At each upper corner of a book bin, a post and two rim rails meet at right angles. This piece joins their ends.

- All three are the same quarter-round aluminium profile, 30 mm in radius about its inner edge. Their end faces lie in the planes x = 0, y = 0 and z = 0, and their inner edges meet at the origin.
- Each end has an M6 thread, 16 deep, at 13.5 and 13.5 mm from the origin along the face.
- A thin cap, a one-eighth sphere of 28 mm inner radius about the origin, is glued on afterwards and must hide everything.
- A hex key must reach all three screws before the cap goes on.
- Load: up to 150 N in any direction, from a push on the bin's handle.
- 400 a year, indoors.

Three screws at right angles need three seats and a clear way to each. The block is an eighth of a ball, hollowed from outside so that only three walls remain, each 4 mm thick and flat against one profile end. The hollow is open outward, so a key reaches every screw straight on.

This shape would need a mould with an awkward parting, and milling it takes several set-ups. At 400 a year it is sintered from PA12 powder, without a tool. PA12 is tough enough for 150 N at a screw.

The M6 screws are countersunk. Their seats take 3.4 mm of the 4 mm wall, and the heads clear the neighbouring walls by 2.8 mm. An M6 × 16 screw then has 12 mm in the profile.

The outer radius is 27.6 mm, which leaves 0.4 mm to the cap. Sintering holds about ±0.2 mm: with only 0.05 mm left, a block on the large side would keep even a true cap 0.15 mm off the profile ends, and the gap would show. The 0.4 mm allows 0.2 mm of error on block and cap each, and thick epoxy fills it along the walls' curved edges.

The model, in CadQuery:

```python
"""Corner block."""

import cadquery as cq

POST = 30
CORE_AT = 13.5
CLEAR = {3: 3.4, 4: 4.5, 5: 5.5, 6: 6.6, 8: 9}


def countersink(body, face, spots, m):
    """Seat and clearance hole for ISO 10642."""
    return body.copyWorkplane(face).pushPoints(spots).cskHole(CLEAR[m], 2 * 1.12 * m, 90)


def block(x0, x1, y0, y1, z0, z1):
    return cq.Workplane().box(x1 - x0, y1 - y0, z1 - z0, centered=False).translate((x0, y0, z0))


CORNER_WALL = 4
CORNER_FACES = [cq.Workplane(name).workplane(offset=CORNER_WALL) for name in ("XY", "YZ", "ZX")]


def octant(r):
    return cq.Workplane().sphere(r, angle1=0, angle2=90, angle3=90)


corner = octant(POST - 2.4)  # 0.4 inside the cap, for the error of both and the glue
corner = corner.cut(block(CORNER_WALL, POST, CORNER_WALL, POST, CORNER_WALL, POST))
for face in CORNER_FACES:
    corner = countersink(corner, face, [(CORE_AT, CORE_AT)], 6)

result = corner
```
